In a servo motor's stator, something must keep the coils' enamel off the slot's steel.
- The slot widens from 5.1 mm, at 58 mm from the axis, to a round floor of 3.9 mm radius that ends at 77.3 mm. Inside 58 mm, tooth tips narrow it to a 3 mm mouth, through which wires of 1.25 mm are fed.
- A wedge, folded from 0.35 mm strip, caps the coils and keeps them off the tooth tips. Its two legs lie inside this piece, along the flanks, as far as 63 mm from the axis.
- The core is 175 mm long, with sharp stamped edges. The coils run straight for 5 mm beyond each end before they bend.
- Supply: 600 V DC link, switched.
- Heat: class F, 155 °C, then soaked in resin.
- Copper needs the space, so take as little as possible.
- 36 slots a motor, 108,000 pieces a year.

The piece is a U that follows the slot's flanks and round floor. I have strip of class F laminate, built on PET film, formed to that U and cut to length. A formed piece slides in from the core's end and stays against the steel by itself.

It is 0.3 mm thick, so at the narrow end 4.5 mm of the 5.1 mm width is left inside it. The wedge's two legs take 0.7 mm of that, which leaves 3.8 mm for wire. It is 181 mm long and stands 3 mm out at each end. That keeps the coil away from the stamped edges and stays inside the 5 mm where the coil is still straight.

The lips stop at 58 mm, under the tooth tips. The tips keep the liner from sliding out toward the bore, and the 3 mm mouth stays open for the wires. The liner leaves the tips themselves bare: the wedge covers them, and its legs overlap the liner by 5 mm.

The part in FreeCAD (millimetres):

```python
"""Slot liner. Its lips stop under the teeth's tips."""

import math
import FreeCAD as App
import Part
from FreeCAD import Vector

STACK = 175
SLOTS = 36
TOOTH = 5
SLOT_R = 3.9
R_TIP = 57
R_NECK = 58
SLOT_ANGLE = 360 / SLOTS
R_ROUND = (SLOT_R + TOOTH / 2) / math.sin(math.radians(SLOT_ANGLE / 2))  # to the centre of a slot's round floor
R_SLOT = R_ROUND + SLOT_R
LINER_T = 0.3
CUFF = 3


def tan(degrees):
    return math.tan(math.radians(degrees))


def polar(r, degrees):
    return r * math.cos(math.radians(degrees)), r * math.sin(math.radians(degrees))


def slot_half(x, inset=0.0):
    """Half the width of a slot between parallel teeth, x from the axis."""
    return x * tan(SLOT_ANGLE / 2) - (TOOTH / 2 + inset) / math.cos(math.radians(SLOT_ANGLE / 2))


def both_sides(points):
    return [(x, -y) for x, y in points] + points[::-1]


def slot_room(mouth, inset=0.0):
    """A slot's outline from the points of its mouth, along both flanks and round its floor."""
    dx, dy = polar(SLOT_R - inset, 90 + SLOT_ANGLE / 2)
    points = [(R_ROUND + dx, dy), *both_sides(mouth[::-1])[::-1], (R_ROUND + dx, -dy)]
    points = [Vector(x, y, 0) for x, y in points]
    flanks = Part.makePolygon(points)
    floor = Part.Arc(points[-1], Vector(R_SLOT - inset, 0, 0), points[0]).toShape()
    return Part.Face(Part.Wire(flanks.Edges + [floor]))


height = Vector(0, 0, STACK + 2 * CUFF)
liner = slot_room([(R_NECK, slot_half(R_NECK))]).extrude(height)
liner = liner.cut(slot_room([(R_TIP, slot_half(R_TIP, LINER_T))], LINER_T).extrude(height))

result = liner
Part.show(result)
```
